- 400 a year, for a driverless carrier with a 100 kg payload.
- The rail runs lengthwise under one edge of the removable deck and carries it. It is part of a welded steel frame.
- Datum: the middle deck screw; plus is to the rear.
- Deck: lies on the rail's top. Its M6 screws are at -250, 0 and +250 mm, and go into countersunk rivet nuts with a 9 mm body and a 10 mm head.
- Below: 20 mm square posts, centred at -200, -108, +108 and +290 mm.
- Inner side: 20 mm square cross rails butt on at -250 and +258 mm.
- Outer side: small brackets for the deck's surround are welded on. Under the left-hand rail, at 0, so is a latch plate 40 mm wide.
- Room: from -295 to +310 mm, inside the shell.
- Load: 736 N downward at any point, from a rack's foot set down hard.

The worst place is the middle. There the posts are farthest apart, 216 mm between centres, and a screw hole weakens the top wall.

I take 20 × 20 × 2 square tube in S235, which matches the posts and cross rails, so every joint is a square cut. Across the rail the welds are plain fillets on its flat, except at the rear post's back, which is flush with the rail's end and gets a flush seam. Along the rail the faces are flush too, and the weld fills the groove at the rail's 3 mm corner radius; on top it is ground level, for the deck. As a simple beam, the moment is 736 × 216 / 4 = 39.7 N m. The drilled section has about 480 mm³, which makes 83 MPa, about a third of yield.

The rail is 564 mm long, from -264 to +300. That ends it flush with the rear post and 4 mm beyond the front cross rail.

The three seats are 9 mm holes, countersunk to 10, through the top wall only. They are drilled in a jig after the frame is welded, so that shrinkage doesn't shift the deck's screws.

CAD program (CadQuery, mm):

```python
"""Side rail."""

import cadquery as cq

LID_SCREW_X = 250
TUBE, TUBE_WALL, TUBE_R = 20, 2, 3
REAR_X = 290
RAIL_FRONT_X = -264
SIDE_RAIL_L = REAR_X + TUBE / 2 - RAIL_FRONT_X
RIVET_NUT_D = 9
RIVET_NUT_HEAD = 10


def rounded_bar(size, radius):
    return (
        cq.Workplane("YZ", origin=(RAIL_FRONT_X, 0, 0))
        .rect(size, size)
        .extrude(SIDE_RAIL_L)
        .edges("|X")
        .fillet(radius)
    )


rail = rounded_bar(TUBE, TUBE_R).cut(rounded_bar(TUBE - 2 * TUBE_WALL, TUBE_R - TUBE_WALL))
rail = (
    rail.copyWorkplane(cq.Workplane("XY", origin=(0, 0, TUBE / 2)))
    .rarray(LID_SCREW_X, 1, 3, 1)
    .cskHole(RIVET_NUT_D, RIVET_NUT_HEAD, 90, depth=TUBE / 2)
)

result = rail
```
